Design the front half of the gear case, which carries the gearmotor on the machine. Datum: mounting face, middle of the screw square; seen from the shaft, right and up are positive.

- Machine: four 1/4-28 UNF screws on a 92.08 mm square, entering 12 mm; 45 mm plate hole round the output axis at (0, 22.86).
- Output axis: needle cup 20 x 26 x 16 mm, up to 5.8 kN; seal 19.05 x 31.75 x 6.35 mm; wheel 64.3 mm across.
- Needle cups 14 x 10 mm at (16.7, -22.6) and (-14.1, -15.9), up to 1.8 kN; wheels under 50 mm.
- Thrust washers bear 15.1 mm behind the face.
- Cover joint 63 mm behind: four M6 screws on the same square, ending 24.6 mm behind the face; two 8 x 12 mm dowel sleeves round opposite screws.
- R1/8 filling plug.

It holds oil at 0.2 bar, within a 140 mm square. Yearly: 10,000.

Three bearing seats, an oil-tight shell and 10,000 a year point to a die casting in A380, machined where it mates.

The shell is 127 mm across with walls of 3.5 to 4 mm, drafted 2° outside and 1.5° inside. Machined faces carry 0.5 mm of stock.

Both sets of screws share one square, so each corner has a single column. It is tapped 1/4-28 for 16 mm from the front and M6 from 23 to 39 mm behind the face. The two threads never meet.

The output bore runs right through a 38.9 mm nose, which clears the plate hole and holds the seal against a shoulder. The two small seats are blind, so they need no seals.

Ribs 3 mm wide tie the bosses to the corners and carry bearing load to the screws. A 3 mm slot across each bearing boss lets oil under the thrust washer to the needles. Every seat has a 30° lead-in for pressing.

CAD program (build123d, mm):

```python
"""Gear housing."""

import math
from collections import namedtuple
from build123d import *

CUT = Mode.SUBTRACT
DRAFT, CORE_DRAFT, STOCK, CAST_FILLET, BLEND = 1.5, 3, 0.5, 1, 3  # die castings; STOCK comes off the machined faces
PRESS = 0.03
LEAD_IN, LEAD_IN_ANGLE = 1, 30  # at the mouth of every bearing, seal and dowel seat
CASE_W, CASE_DEPTH, CASE_DRAFT = 127, 63, 2
SIDE_SLOPE, CROWN_R, CORNER_R = 7, 100, 12.7
WALL, COLUMN_R, BOSS_WALL, RIB_W, RIB_H = 4, 7.5, 3.5, 3, 6
RECESS_D, RECESS_DEPTH, RECESS_SLOPE = 108, 1.5, 25
NOSE_D, NOSE_H = 38.9, 9.5
OFFSET = 22.86  # the output shaft above the motor's axis
MOUNT_SQUARE = 92.08
MOUNT_D = 6.35
MOUNT_DEPTH = 16
MOUNT_DRILL, MOUNT_DRILL_DEPTH, MOUNT_SINK = 5.5, 19, 7.5
PLUG_AT = (0, -31.5)
PLUG_D = 9.728
PLUG_DRILL = 8.6
PLUG_SINK = 12
CASE_SCREW_D = 6
CASE_SCREW_DRILL = 5
CASE_SCREW_HOLE = 6.6
CASE_THREAD_FROM = -39
CASE_THREAD_TO = -23
DOWEL_D = 8
DOWEL_SEAT = (6.5, 5.5)
JOINT_GAP = 0.5
APEX = CASE_W / 2 + CROWN_R * (1 / math.cos(math.radians(SIDE_SLOPE)) - 1)
CORNERS = [(i * MOUNT_SQUARE / 2, j * MOUNT_SQUARE / 2) for i, j in ((1, 1), (-1, 1), (-1, -1), (1, -1))]
DOWELS = CORNERS[::2]
ADAPTER_X = -CASE_DEPTH - JOINT_GAP
Gear = namedtuple("Gear", "module teeth shift helix z0 z1")
SPAN = 46
END_PLAY = 0.2
WASHER_T = 1
MOTOR_PINION, FIRST_WHEEL = Gear(0.8, 11, 0.3, 20, 1, 14), Gear(0.8, 55, -0.3, -20, 2, 13)
FIRST_PINION, SECOND_WHEEL = Gear(1, 15, 0.3, 0, 13, 29), Gear(1, 48, -0.3, 0, 15, 27)
SECOND_PINION, OUTPUT_WHEEL = Gear(1.25, 16, 0.3, 0, 27, 45), Gear(1.25, 50, -0.3, 0, 28, 44)
SECOND_BEARING = 250  # direction from the output shaft to the second pinion shaft
Needle = namedtuple("Needle", "bore od width needle count wall washer")
HK1010 = Needle(10, 14, 10, 1.5, 18, 0.5, 24)
HK2016 = Needle(20, 26, 16, 2, 26, 1, 35)
CUP_SINK = 0.3
OIL_WAY_W = 3
OIL_WAY_DEPTH = 2
SEAT_DEPTH = HK1010.width + 2 * CUP_SINK
GEARS_X = ADAPTER_X + WASHER_T + END_PLAY
BOSS_X = GEARS_X + SPAN + END_PLAY + WASHER_T
OUTPUT_SEAL, OUTPUT_SEAL_X = (19.05, 31.75, 6.35), 3  # bore, outside, width; its seat's floor


def tan(degrees):
    return math.tan(math.radians(degrees))


def polar(r, angle, centre=(0, 0)):
    return centre[0] + r * math.cos(math.radians(angle)), centre[1] + r * math.sin(math.radians(angle))


def direction(a, b):
    return math.degrees(math.atan2(b[1] - a[1], b[0] - a[0]))


def pitch_r(gear):
    return gear.module * gear.teeth / math.cos(math.radians(gear.helix)) / 2


def first_axis():
    """The first pinion shaft lies at its centre distances from the armature and the second pinion shaft."""
    a, b, c = pitch_r(MOTOR_PINION) + pitch_r(FIRST_WHEEL), pitch_r(FIRST_PINION) + pitch_r(SECOND_WHEEL), math.hypot(*SECOND_AXIS)
    return polar(a, direction(MOTOR_AXIS, SECOND_AXIS) + math.degrees(math.acos((a * a + c * c - b * b) / (2 * a * c))))


MOTOR_AXIS, OUTPUT_AXIS = (0, 0), (0, OFFSET)
SECOND_AXIS = polar(pitch_r(SECOND_PINION) + pitch_r(OUTPUT_WHEEL), SECOND_BEARING, OUTPUT_AXIS)
FIRST_AXIS = first_axis()
HOUSING_SEATS = {OUTPUT_AXIS: HK2016.od, FIRST_AXIS: HK1010.od, SECOND_AXIS: HK1010.od}
HOUSING_BORES = {**HOUSING_SEATS, PLUG_AT: PLUG_D}


def rod(d, z0, z1, draft=0, mode=Mode.ADD):
    """A round from z0 to z1 at the current locations; with draft it narrows from d at z0."""
    length = abs(z1 - z0)
    with Locations(Location((0, 0, (z0 + z1) / 2), (0 if z1 > z0 else 180, 0, 0))):
        if draft:
            Cone(d / 2, d / 2 - length * tan(draft), length, mode=mode)
        else:
            Cylinder(d / 2, length, mode=mode)


def bored_seat(d, mouth, floor):
    rod(d, mouth, floor, mode=CUT)
    rod(d + 2 * LEAD_IN * tan(LEAD_IN_ANGLE), mouth, mouth + math.copysign(LEAD_IN, floor - mouth), LEAD_IN_ANGLE, CUT)


def drafted(sketch, z0, z1, draft, mode=Mode.ADD):
    """The outline at z0, narrowing by the draft on its way to z1."""
    for face in (Plane.XY.offset(z0) * sketch).faces():
        prism = Solid.extrude(face, (0, 0, z1 - z0))
        sides = prism.faces().filter_by(lambda side: abs(side.normal_at().Z) < 0.5)
        add(prism.draft(sides, Plane((0, 0, z0), z_dir=(0, 0, z1 - z0)), draft), mode=mode)


def edges_at(part, z):
    return part.edges().filter_by(lambda e: all(abs((e @ t).Z - z) < 1e-4 for t in (0, 0.3, 0.6)))


def ring(od, bore, length):
    with BuildPart() as part:
        rod(od, 0, length)
        rod(bore, 0, length, mode=CUT)
    return part.part


def case_corners():
    """(x, y, radius) round a square whose sides bulge to a crown."""
    corner = math.sqrt(2) * APEX / (1 + tan(SIDE_SLOPE))
    return [p for k in range(4) for p in ((*polar(APEX, 90 * k), CROWN_R), (*polar(corner, 90 * k + 45), CORNER_R))]


def room_corners():
    """The inside of the case at the joint; a screw column stands out along each diagonal."""
    apex, side, screw = APEX - WALL / math.cos(math.radians(SIDE_SLOPE)), COLUMN_R * math.sqrt(2), MOUNT_SQUARE / 2
    notch = (apex - side) / (1 + tan(SIDE_SLOPE))
    half = [(notch + side, notch, BLEND), (screw, screw - side, 2 * BLEND)]
    quarter = [(apex, 0, CROWN_R - WALL), *half, *((y, x, r) for x, y, r in reversed(half))]
    return [(*polar(math.hypot(x, y), 90 * k + direction((0, 0), (x, y))), r) for k in range(4) for x, y, r in quarter]


def rounded(corners):
    with BuildSketch() as outline:
        with BuildLine():
            FilletPolyline(*[corner[:2] for corner in corners], radius=[corner[2] for corner in corners], close=True)
        make_face()
    return outline.sketch


def boss_cluster(bores):
    """Bosses round the bores, {centre: diameter}; those that stand close are blended into one."""
    with BuildSketch() as cluster:
        for centre, d in bores.items():
            with Locations(centre):
                Circle(d / 2 + BOSS_WALL + BLEND)
        offset(amount=-BLEND)
    return cluster.sketch


def oil_ways(seats, turn):
    """A slot across each boss, turned from the radial line; it leads oil under the thrust washer to the needles."""
    with BuildSketch() as ways:
        for centre, d in seats.items():
            with Locations(centre):
                Rectangle(d + 2 * (BOSS_WALL + BLEND), OIL_WAY_W, rotation=direction(MOTOR_AXIS, centre) + turn)
    return ways.sketch


def housing_casting():
    joint, floor, bosses = -CASE_DEPTH - STOCK, -RECESS_DEPTH - WALL, BOSS_X - STOCK
    with BuildPart() as part:
        drafted(rounded(case_corners()), joint, STOCK, CASE_DRAFT)
        fillet(edges_at(part, STOCK), CAST_FILLET + STOCK)
        rod(RECESS_D, STOCK, -RECESS_DEPTH, RECESS_SLOPE, CUT)
        with Locations(OUTPUT_AXIS):
            rod(NOSE_D, -RECESS_DEPTH, NOSE_H + STOCK, DRAFT)
        fillet(edges_at(part, -RECESS_DEPTH) + edges_at(part, NOSE_H + STOCK), CAST_FILLET)
        drafted(rounded(room_corners()), joint, floor, DRAFT, CUT)
        drafted(boss_cluster(HOUSING_BORES), floor, bosses, CORE_DRAFT)
        fillet(edges_at(part, floor), CAST_FILLET)
        with BuildSketch(mode=Mode.PRIVATE) as ribs:
            for ends in (*zip((OUTPUT_AXIS, OUTPUT_AXIS, SECOND_AXIS, FIRST_AXIS), CORNERS), (OUTPUT_AXIS, SECOND_AXIS), (OUTPUT_AXIS, FIRST_AXIS)):
                SlotArc(Edge.make_line(*ends), RIB_W)
        drafted(ribs.sketch, floor, floor - RIB_H, CORE_DRAFT)
        drafted(oil_ways(HOUSING_SEATS, 0), bosses, BOSS_X + OIL_WAY_DEPTH, 2 * CORE_DRAFT, CUT)
        with Locations(OUTPUT_AXIS):
            rod(HK2016.od - 2 * STOCK, bosses, OUTPUT_SEAL_X + STOCK, DRAFT, CUT)
            rod(OUTPUT_SEAL[1] - 2 * STOCK, NOSE_H + STOCK, OUTPUT_SEAL_X + STOCK, CORE_DRAFT, CUT)
        with Locations(FIRST_AXIS, SECOND_AXIS):
            rod(HK1010.od - 2 * STOCK, bosses, bosses + SEAT_DEPTH, CORE_DRAFT, CUT)
        with Locations(PLUG_AT):
            rod(PLUG_DRILL - STOCK, bosses, -RECESS_DEPTH, CORE_DRAFT, CUT)
        with Locations(*CORNERS):
            rod(MOUNT_DRILL - STOCK, STOCK, -MOUNT_DRILL_DEPTH, DRAFT, CUT)
            rod(CASE_SCREW_HOLE - STOCK, joint, -MOUNT_DRILL_DEPTH, DRAFT, CUT)
    return part.part


with BuildPart() as part:
    add(housing_casting())
    rod(2 * CASE_W, -CASE_DEPTH, -CASE_DEPTH - STOCK, mode=CUT)
    rod(RECESS_D - 2 * WALL, BOSS_X, BOSS_X - STOCK, mode=CUT)
    add(ring(2 * CASE_W, RECESS_D - 2 * WALL, STOCK), mode=CUT)
    with Locations(OUTPUT_AXIS):
        rod(2 * NOSE_D, NOSE_H, NOSE_H + STOCK, mode=CUT)
        bored_seat(HK2016.od - PRESS, BOSS_X, NOSE_H)
        bored_seat(OUTPUT_SEAL[1], NOSE_H, OUTPUT_SEAL_X)
    with Locations(FIRST_AXIS, SECOND_AXIS):
        bored_seat(HK1010.od - PRESS, BOSS_X, BOSS_X + SEAT_DEPTH)
    with Locations((*PLUG_AT, -RECESS_DEPTH)):
        CounterSinkHole(PLUG_D / 2, PLUG_SINK / 2, -RECESS_DEPTH - BOSS_X, 90)
    with Locations(*CORNERS):
        CounterSinkHole(MOUNT_D / 2, MOUNT_SINK / 2, MOUNT_DEPTH, 90)
        rod(MOUNT_DRILL, 0, -MOUNT_DRILL_DEPTH, mode=CUT)
        rod(CASE_SCREW_DRILL, -CASE_DEPTH, 0, mode=CUT)
        rod(CASE_SCREW_D, CASE_THREAD_FROM, CASE_THREAD_TO, mode=CUT)
        rod(CASE_SCREW_HOLE, -CASE_DEPTH, CASE_THREAD_FROM, mode=CUT)
    with Locations(*DOWELS):
        bored_seat(DOWEL_D, -CASE_DEPTH, DOWEL_SEAT[0] - CASE_DEPTH)

result = part.part
```
